Each axis of a camera head turns about a short shaft that joins a worm wheel to a hub. Heights count from the shaft's foot. The foot sits in the hub's recess, 44 mm across and 6 mm deep, held by four M4 screws on a 26 mm circle. A 35 × 47 × 7 bearing stands at 7.5 to 14.5 mm; its inner ring is 38.8 mm across. The wheel, with a 25 mm bore and a key of 8 × 7 × 14 centred at 33 mm, fills 20 to 41 mm. A spacer follows, then a 25 × 37 × 7 bearing at 51.5 to 58.5 mm. A cap, held by four M3 screws on a 17 mm circle, clamps these three and reaches 2.5 mm into that bearing. The shaft carries 10 Nm of torque, 10 Nm of tilting moment and 170 N along its axis. The need is 120 a year.

The bearings and the wheel's bore set the diameters; stress stays below 20 MPa. The shaft is turned from 42CrMo4 bar bought tempered, so the journals can be ground without later hardening to distort them.

A 43.96 mm flange centres it in the hub. The 38.5 mm shoulder above backs the large bearing's inner ring and stays clear of its seal. That journal is 35.01 mm, a press fit, and the shaft drops to 33 mm beyond it. The step at 20 mm is the stop against which the cap clamps wheel, spacer and small bearing. These slide on over 24.99 mm.

The shaft ends at 55.5 mm, inside the small bearing, which leaves room for the cap's spigot. The keyseat is 4 mm deep and 7.97 mm wide, so the key sits tight. A blind 16 mm bore from the foot removes about 34 g.

CAD program (build123d, mm):

```python
"""Spindle. Its z = 0 is the middle of the worm wheel's teeth, 36 mm above the shaft's foot."""

from math import cos, radians, sin, tan
from build123d import *

INCH = 25.4
UP = (0, 0, 1)
DOWN = (0, 0, -1)
STUD_D = INCH * 3 / 8  # 3/8-16 UNC, the tripod and camera thread of ISO 1222
SOCKET_D = 9  # M9 x 0.6, push-pull connectors of size 0B
AERIAL_D = INCH / 4
PITCH = {2.5: 0.45, 3: 0.5, 4: 0.7, 5: 0.8, 6: 1, 8: 1.25, SOCKET_D: 0.6, STUD_D: INCH / 16, AERIAL_D: INCH / 36}
TAP_DRILL = {2.5: 2.05, 3: 2.5, 4: 3.3, 5: 4.2, 6: 5, 8: 6.8, STUD_D: 8}
DRILL_POINT = 118
LEAD_IN = 0.5
SLIP = 0.04
KEY_PRESS = 0.03
SEAT_OVER = 0.01  # k5 journals, N7 housings
SEAT_PLAY = 0.01  # g5 journals; twice that for G7 housings
BEARINGS = {  # bore, inner ring, outside, width
    "608": (8, 12.5, 22, 7), "688": (8, 10.6, 16, 5), "30/8": (8, 12.5, 22, 11),
    "6805": (25, 28.8, 37, 7), "6807": (35, 38.8, 47, 7), "6902": (15, 19.2, 28, 7),
}
LIMB = 58
SKIN = LIMB / 2
OUTER_BEARING_Z = -28.5
WHEEL_SEAT_Z = -16
SPINDLE_END = 19.5
LARGE_JOURNAL = BEARINGS["6807"][0] + SEAT_OVER
SMALL_JOURNAL, WORM_JOURNAL = (BEARINGS[size][0] - SEAT_PLAY for size in ("6805", "688"))
FLANGE_D, FLANGE_T, FLANGE_BOLT_R = 44, 6, 13
HUB_TOP = -SKIN - 1
KEY_W, KEY_H, KEY_L, KEY_SUNK, KEY_Z = 8, 7, 14, 4, -3  # DIN 6885 A
SPINDLE_CAP_BOLT_R = 8.5


def polar(radius, angle, centre=(0, 0)):
    return centre[0] + radius * cos(radians(angle)), centre[1] + radius * sin(radians(angle))


def ring(radius, z, count=4, start=45):
    """Points on a bolt circle."""
    return [(*polar(radius, start + k * 360 / count), z) for k in range(count)]


def facing(point, way):
    """The place at a point whose z runs along way."""
    return Plane(point, z_dir=way).location


def outline(*points, mode=Mode.ADD):
    """Sketches a polygon; a third number rounds that corner."""
    face = Face(Wire.make_polygon([p[:2] for p in points]))
    for x, y, radius in (p for p in points if len(p) == 3):
        face = face.fillet_2d(radius, [face.vertices().sort_by_distance((x, y, 0))[0]])
    add(face if face.normal_at().Z > 0 else -face, mode=mode)


def turned(*points, mode=Mode.ADD):
    """Revolves corners (diameter, z) about z; a third number chamfers that corner."""
    plain, rim = [Vector(p[0] / 2, p[1]) for p in points], []
    for k, (point, here) in enumerate(zip(points, plain)):
        near = (plain[k - 1], plain[(k + 1) % len(plain)])
        rim += [here + (n - here).normalized() * point[2] for n in near] if len(point) == 3 else [here]
    with BuildSketch(Plane.XZ) as section:
        outline(*[(p.X, p.Y) for p in rim])
    revolve(section.sketch, Axis.Z, mode=mode)


def bore(points, way, *steps):
    """Holes that run along way, by (diameter, depth) from the mouth."""
    with BuildPart(mode=Mode.PRIVATE) as cutter:
        turned((0, steps[0][1]), *steps, *([(0, steps[-1][1])] if steps[-1][0] else []))
    with Locations(*[facing(p, way) for p in points]):
        add(cutter.part, mode=Mode.SUBTRACT)


def cone(d):
    """The length of a drill's point."""
    return d / 2 / tan(radians(DRILL_POINT / 2))


def tapped(points, way, d, engaged):
    """Blind threads for screws that go in by engaged."""
    thread, core = engaged + 2 * PITCH[d], engaged + 4 * PITCH[d]
    bore(points, way, (d, 0), (d, thread), (TAP_DRILL[d], thread), (TAP_DRILL[d], core), (0, core + cone(TAP_DRILL[d])))


foot, journal_end = HUB_TOP - FLANGE_T, OUTER_BEARING_Z + BEARINGS["6807"][3] + 1
with BuildPart() as spindle:
    turned((0, foot), (FLANGE_D - SLIP, foot, 0.8), (FLANGE_D - SLIP, HUB_TOP, LEAD_IN), (38.5, HUB_TOP), (38.5, OUTER_BEARING_Z),
           (LARGE_JOURNAL, OUTER_BEARING_Z), (LARGE_JOURNAL, journal_end, LEAD_IN), (33, journal_end), (33, WHEEL_SEAT_Z),
           (SMALL_JOURNAL, WHEEL_SEAT_Z), (SMALL_JOURNAL, SPINDLE_END, 1), (0, SPINDLE_END))
    with BuildSketch(Plane.YZ.offset(BEARINGS["6805"][0] / 2 - KEY_SUNK)):
        with Locations((0, KEY_Z)):
            SlotOverall(KEY_L, KEY_W - KEY_PRESS, rotation=90)  # P9
    extrude(amount=KEY_H, mode=Mode.SUBTRACT)
    tapped(ring(SPINDLE_CAP_BOLT_R, SPINDLE_END), DOWN, 3, 5.5)
    tapped(ring(FLANGE_BOLT_R, foot), UP, 4, 7)
    bore([(0, 0, foot)], UP, (16, 0), (16, 20), (0, 20 + cone(16)))

result = spindle.part
```
